A robot's forearm wears a thin plastic cover, held at a distance from the metal arm by small supports. Design that support.

From the pad on the arm as zero: an M6 thread goes 11 mm into the pad, and the inside of the cover lies at 24.5 mm. The cover is 2.5 mm thick there and has a 6.6 mm hole for an M6 screw from outside. The supports stand in pairs, 20 mm apart, in the middle of a flat spot 40 mm across.

A hand leaning on the cover pushes each one sideways with 50 N. The support must also lead static charge from the cover to the arm, as the air holds solvent vapour. The cover comes off often, and the support must stay put then. Four per robot make 1,200 a year.

It needs a thread at each end, a fixed length and a path for charge. A turned post of bare 6061 aluminium gives all of these; a plastic spacer would insulate the cover.

The body is 14 mm across and 24.5 mm long. Two of them, 20 mm apart, leave 6 mm between and stay on the flat spot. An M6 stud, 8 mm long, screws into the pad. Its last 2 mm are necked to 4.4 mm, so the thread can run out and the shoulder seats flat. The side push makes 50 × 24.5 = 1,225 N mm. The shoulder seats out to a radius of 6.5 mm, inside its 0.5 mm chamfer. Over that radius the moment pulls the stud with 188 N, or 12 MPa in the neck.

The outer end has an M6 thread, 12 mm deep. Two flats, 12 mm across and 8 mm long, take a spanner at that end. The post can then be tightened harder than the cover's screw and stays in when the cover comes off.

The model, in build123d:

```python
"""Cover post."""

import math
from functools import cache
from typing import NamedTuple
from build123d import *

THREAD = {3: (0.5, 3.4, 5.5), 4: (0.7, 4.5, 7), 5: (0.8, 5.5, 8.5), 6: (1, 6.6, 10), 8: (1.25, 9, 13), 10: (1.5, 11, 16), 12: (1.75, 13.5, 18), 16: (2, 18, 24)}
FINE_PITCH = 1
DRILL_POINT, DOT_POINT = 140, 118
LEAD_IN = 0.5


class Holes(NamedTuple):
    """Like holes. kind: tap, fine (tap), clear, sunk or countersunk for a screw of size d; drill, ream, dot or spot (face) of diameter d. at: each mouth, z out of the metal."""
    kind: str
    d: float
    depth: float
    at: list


def tan(a):
    return math.tan(math.radians(a))


def up(z):
    return Pos(0, 0, z)


def thread_pitch(kind, d):
    return FINE_PITCH if kind == "fine" else THREAD[d][0]


def hole_section(kind, d, depth):
    """Half the section of one hole, from its mouth down."""
    point = tan(90 - (DOT_POINT if kind == "dot" else DRILL_POINT) / 2)
    if kind in ("tap", "fine"):
        pitch = thread_pitch(kind, d)
        core, drilled = round(d - pitch + 0.01, 1) / 2, depth + 3 * pitch
        return [(0, 0), (d / 2, 0), (d / 2, -depth), (core, -depth), (core, -drilled), (0, -drilled - core * point)]
    if kind in ("drill", "ream", "dot"):
        return [(0, 0), (d / 2, 0), (d / 2, -depth), (0, -depth - d / 2 * point)]
    if kind == "spot":  # the cutter also clears a wall or fillet that rises beside the mouth
        return ring(0, d / 2, -depth, d)
    r, head = THREAD[d][1] / 2, THREAD[d][2] / 2 + 0.75
    mouth = {"clear": [(r, 0)], "sunk": [(head, 0), (head, -sunk(d)), (r, -sunk(d))], "countersunk": [(1.12 * d, 0), (r, r - 1.12 * d)]}[kind]
    return [(0, 0), *mouth, (r, -depth), (0, -depth)]


def sunk(d):
    return d + 0.4


def half_section(points):
    """A sketch in the XZ plane through (r, z); a third number is the radius of the arc that ends there."""
    with BuildSketch(Plane.XZ) as sketch:
        with BuildLine():
            for a, b in zip(points, points[1:] + points[:1]):
                RadiusArc(a[:2], b[:2], b[2]) if len(b) > 2 else Line(a[:2], b[:2])
        make_face()
    return sketch.sketch


def broken(points, c=LEAD_IN):
    """The section with a chamfer on each square outside corner that has room for one."""
    turn = math.copysign(1, sum(a[0] * b[1] - b[0] * a[1] for a, b in zip(points, points[1:] + points[:1])))
    out = []
    for a, p, b in zip(points[-1:] + points[:-1], points, points[1:] + points[:1]):
        u, v = Vector(*p[:2]) - Vector(*a[:2]), Vector(*b[:2]) - Vector(*p[:2])
        square = abs(u.dot(v)) < 1e-6 and u.cross(v).Z * turn > 0 and len(p) == len(b) == 2
        if square and p[0] > 0 and min(u.length, v.length) >= 3 * c:
            out += [tuple(Vector(*p) - u.normalized() * c)[:2], tuple(Vector(*p) + v.normalized() * c)[:2]]
        else:
            out.append(p)
    return out


def ring(bore, outside, z0, z1):
    return [(bore, z0), (outside, z0), (outside, z1), (bore, z1)]


def outline(points, r=0, face=Location()):
    """A polygon on a face with rounded corners; a third number is that corner's own radius."""
    with BuildSketch(Plane(face)) as sketch:
        Polygon(*(p[:2] for p in points), align=None)
        for p in points:
            if radius := p[2] if len(p) > 2 else r:
                fillet(sketch.vertices().sort_by_distance(p[:2])[0], radius)
    return sketch.sketch


def box(x0, x1, y0, y1):
    return [(x0, y0), (x1, y0), (x1, y1), (x0, y1)]


def disc(r, face=Location(), centre=(0, 0)):
    with BuildSketch(Plane(face)) as sketch:
        with Locations(centre):
            Circle(r)
    return sketch.sketch


@cache
def hole_shape(kind, d, depth):
    with BuildPart() as hole:
        revolve(half_section(hole_section(kind, d, depth)), Axis.Z)
        if kind == "countersunk":
            extrude(disc(1.12 * d), LEAD_IN)
    return hole.part


def drill(*patterns):
    """Cuts the holes in the part that is being built."""
    for holes in (p for p in patterns if p.at):
        with Locations(*holes.at):
            add(hole_shape(*holes[:3]), mode=Mode.SUBTRACT)


SIDE_PAD_Y = 66
COVER_T = 2.5
LATCH_Y = 93
POST_HEIGHT, POST_STUD, POST_R, POST_FLATS, POST_FLAT_HEIGHT = LATCH_Y - COVER_T - SIDE_PAD_Y, 6, 7, 12, 8
COVER_POST = broken([(0, -8), (POST_STUD / 2, -8), (POST_STUD / 2, -2), (2.2, -2), (2.2, 0), (POST_R, 0), (POST_R, POST_HEIGHT), (0, POST_HEIGHT)])
COVER_POST_HOLE = Holes("tap", 6, 12, [up(POST_HEIGHT)])


@cache
def make_cover_post():
    with BuildPart() as post:
        revolve(half_section(COVER_POST), Axis.Z)
        for side in (1, -1):
            extrude(outline(box(side * POST_FLATS / 2, side * 2 * POST_R, -POST_R, POST_R), face=up(POST_HEIGHT)), POST_FLAT_HEIGHT, dir=(0, 0, -1), mode=Mode.SUBTRACT)
        drill(COVER_POST_HOLE)
    return post.part


result = make_cover_post()
```
